- Carries signal cables across a row of live power terminals inside a 400 V converter, and screens them.
- Datum: the left of three earthed M5 posts; the others stand 96 and 215 mm to its right, level with it.
- Live screw heads lie in two rows, 27 above and 27 below the posts' line. Their tops are 9.6 behind the post ends; at least 5.5 of air is required.
- Three 10-way ribbons, two running along it and one straight across, lie in adhesive clips with bases 16 mm across.
- Round cables up to 10 thick run above the ribbons, their centres 14 above the datum. They are tied at x 31, 63, 162, 202 and 248.
- One of them leaves downward over the lower edge, on push-on edging for 1.5 mm sheet, from x 216 to 272.
- The fans' cable runs straight up across the left end, in an adhesive tie mount 19 mm square, its centre 16 to the left of the datum and level with it.
- The case's side is 32 to the left of the datum.
- Load: the cables only. Indoors, up to 40 °C air outside the case; 1,200 a year.

A flat strip does the whole job, so there is nothing to bend: 302 × 39 mm, laser cut from 1.5 mm galvanised steel. Left bare, it is earthed through its three posts and so screens the cables.

Lying on the post ends, it keeps the full 9.6 mm from the live screw heads, against 5.5 required.

The lower part is a clear lane for the ribbon clips. The round cables lie along the upper edge. Each of their ties goes through a 4.5 mm hole, 12 mm below that edge, and back over the edge, so no tie mount is needed there. The strip runs on 26 mm past the left post to seat the fan cable's mount, which reaches 25.5, and ends 6 mm short of the case's side. Edging covers the lower edge where a cable leaves over it.

The post holes are 5.8 mm for M5 screws, which leaves some play for the posts' positions. The corners are rounded to 4 mm, as cables and hands pass them.

The model, in OpenSCAD:

```openscad
// Cable tray. Keeps the signal cables off the live power terminals, and screens them.
// Drawn from the case's middle (x) and foot (y, upward): the datum, the left post, is at [-206, 337].
// The post ends are at z = 0, and the cables lie on the far face.
// Each tie goes through a hole and round the edge.

$fn = 96;

T = 1.5;
GROMMET_Z = 337;
TRAY = [-232, 317, 70, 356];  // left, bottom, right, top
TRAY_POSTS = [for (x = [-206, -110, 9]) [x, GROMMET_Z]];
LANE_Z = 351;
TIE_HOLE = 4.5;
TIE_REACH = 7;
SIGNAL_TIES = [for (x = [-44, -4, 42]) [x, LANE_Z]];
SENSOR_TIES = [for (x = [-143, -175]) [x, LANE_Z]];
CORNER_R = 4;
POST_HOLE = 5.8;

module blank() {
    offset(r = CORNER_R)
        offset(delta = -CORNER_R)
            translate([TRAY[0], TRAY[1]])
                square([TRAY[2] - TRAY[0], TRAY[3] - TRAY[1]]);
}

module tray() {
    linear_extrude(height = T)
        difference() {
            blank();
            for (p = concat(SIGNAL_TIES, SENSOR_TIES))
                translate(p - [0, TIE_REACH])
                    circle(d = TIE_HOLE);
            for (p = TRAY_POSTS)
                translate(p)
                    circle(d = POST_HOLE);
        }
}

tray();
```
